The last bone of a prosthetic finger: 48 a year, the same for all four fingers.

Measure from the outer joint, with x to the fingertip and z to the palm side. The bone turns on a 2 mm steel pin at the datum, in a fork 7.4 mm wide. A steel link 2 mm thick pushes on a second 2 mm pin, 6 mm long, at x = -0.8 and z = -3.5, to curl the tip. The fingertip ends at x = 22. A silicone sleeve with a bore of 14.3 mm, which narrows with the bone towards its end, is rolled on from the tip. A nail sits on the back over the sleeve, held by one 2 mm screw at x = 13. Reckon with 45 N on the very tip in a hard grip. The finger has to be light.

The load settles whether plastic will do. 45 N at 22 mm, held by a pin 3.6 mm from the joint, puts about 275 N on that pin. The pin is 6 mm long and crosses a slot of 2.7 mm, so it bears on only 1.65 mm of each cheek: 275 / (2 x 3.3) = 42 MPa. Printed PA12 has a strength of about 48 MPa, so it stands that for a short hard grip, but with little to spare. It is light and takes a screw directly.

The body is round-nosed, 14.4 mm across up to x = 9 and tapering from there to 13.2 mm where the nose begins. It is slightly over the sleeve's bore all along, so the sleeve grips it. Behind it a tongue 7 mm wide fits the fork with 0.2 mm on each side. A slot of 2.7 mm down its middle takes the link, which then pushes in the centre and doesn't twist the finger.

Powder printing makes slot and tongue in one go without a mould. It doesn't hold a pin fit, so both holes are drilled in a jig afterwards, to just under 2.1 mm. The nail's screw gets a 1.7 mm pilot.

The part in CadQuery (millimetres):

```python
"""Tip phalanx."""

import math
import cadquery as cq

PILOT = 1.7  # for a thread-forming screw of 2 in nylon
TIP = 22
FINGER_D = 14.4
TONGUE_W = 7
SLOT_W = 2.7
NAIL_AT = 13
NYLON_DRILL, SIZING = 2.1, 0.02  # for the pins' holes in printed pieces, and what it takes
TIP_CRANK = (-0.8, -3.5)


def fingertip(start):
    r = FINGER_D / 2
    bend = r - 1.6
    half = (math.pi / 2 - math.atan2(1, TIP - 9)) / 2  # half the angle the rounded end turns through
    x, y = TIP - bend, r - 1 - bend * math.tan(half)  # the centre of the rounding
    return (
        cq.Workplane("XY")
        .moveTo(start, 0)
        .lineTo(TIP, 0)
        .lineTo(TIP, y)
        .threePointArc(
            (x + bend * math.cos(half), y + bend * math.sin(half)),
            (x + bend * math.cos(2 * half), y + bend * math.sin(2 * half)),
        )
        .lineTo(9, r)
        .lineTo(start, r)
        .close()
        .revolve(360, (0, 0, 0), (1, 0, 0))
    )


tongue = (
    cq.Workplane("XZ")
    .center((11 - 3.8) / 2, (3.8 - 6) / 2)
    .rect(11 + 3.8, 3.8 + 6)
    .extrude(TONGUE_W / 2, both=True)
    .edges("|Y")
    .fillet(2.5)
)
slot = cq.Workplane("XY").box(14, SLOT_W, 20).translate((-3, 0, 0))
pins = (
    cq.Workplane("XZ")
    .pushPoints([(0, 0), TIP_CRANK])
    .circle((NYLON_DRILL - SIZING) / 2)
    .extrude(10, both=True)
)
nail = cq.Workplane("XY", origin=(NAIL_AT, 0, -10)).circle(PILOT / 2).extrude(10.5)

phalanx = fingertip(7.6).union(tongue).cut(slot).cut(pins).cut(nail)

result = phalanx
```
